- Job: completes a small pneumatic piston from above, by keeping a ring magnet in place and backing the piston's lip seal.
- Datum: upper side of the seal's groove, Z 0, up positive.
- Below Z 0: lip seal 12 × 9 × 1.6 mm on a 9 mm seat.
- Magnet 9 × 6 × 3 mm, standing on Z 0.
- The piston's hub, 5.8 mm across, ends at Z 3.1. A steel insert of 4 mm goes on through it to Z 4.2, where a 6 mm washer is clamped on the insert.
- Bore 12 mm, greased, air to 8 bar.
- Quantity: 10,000 a year.
- The magnet is read from outside through the cylinder wall.

The magnet needs a cover that does not shield it and may touch the bore, so I mould a cup in acetal. Its rim is 11.8 mm across and stands round the magnet with its flat end at the seal, where it serves as the groove's upper flank. The wall is 1.25 mm thick and leaves 0.15 mm round the magnet.

The roof is 1.1 mm thick and lies between hub and washer. Its hole is 4.2 mm, so the steel insert passes through and takes the clamping force; the plastic is only kept captive and cannot creep loose. The room under the roof is 3.1 mm deep, 0.1 mm more than the magnet, which is therefore not crushed.

Inside and outside have 0.5° of draft. The tool parts at the rim, and the gate is on the roof, outside the washer, so no scar reaches the bore.

CAD program (FreeCAD, mm):

```python
"""Piston crown. Covers the magnet; its rim is the upper flank of the seal groove. The insert passes through it and bears the rod's clamping force."""

from math import radians, tan
import FreeCAD as App
import Part
from FreeCAD import Vector

LOOSE = 0.2  # beside moulded faces
ROOT_R = 0.25  # inside corners of mouldings
DRAFT = 0.5
BORE_D = 12
INSERT_D = 4
PISTON_D = BORE_D - LOOSE
CROWN_H = 4.2
CROWN_ROOF = 1.1
MAGNET_D = 9
CROWN_ROOM_D = MAGNET_D + 0.3


def half_section(*points):
    """Half the section of a round piece, as (radius, z)."""
    corners = [Vector(r, 0, z) for r, z in points]
    return Part.Face(Part.makePolygon(corners + corners[:1]))


def circles(shape, radius, z):
    """The shape's round edges about the axis with this radius at this height."""
    return [
        e for e in shape.Edges
        if isinstance(e.Curve, Part.Circle)
        and abs(e.Curve.Radius - radius) < 1e-4
        and e.Curve.Center.distanceToPoint(Vector(0, 0, z)) < 1e-4
    ]


room, depth, lean = CROWN_ROOM_D / 2, CROWN_H - CROWN_ROOF, tan(radians(DRAFT))
hole = (INSERT_D + LOOSE) / 2
section = half_section(
    (room, 0), (PISTON_D / 2, 0), (PISTON_D / 2 - CROWN_H * lean, CROWN_H),
    (hole, CROWN_H), (hole, depth), (room - depth * lean, depth),
)
crown = section.revolve(Vector(0, 0, 0), Vector(0, 0, 1), 360)
crown = crown.makeFillet(CROWN_ROOF / 2, circles(crown, PISTON_D / 2 - CROWN_H * lean, CROWN_H))
crown = crown.makeFillet(ROOT_R, circles(crown, room - depth * lean, depth))

result = crown
Part.show(result)
```
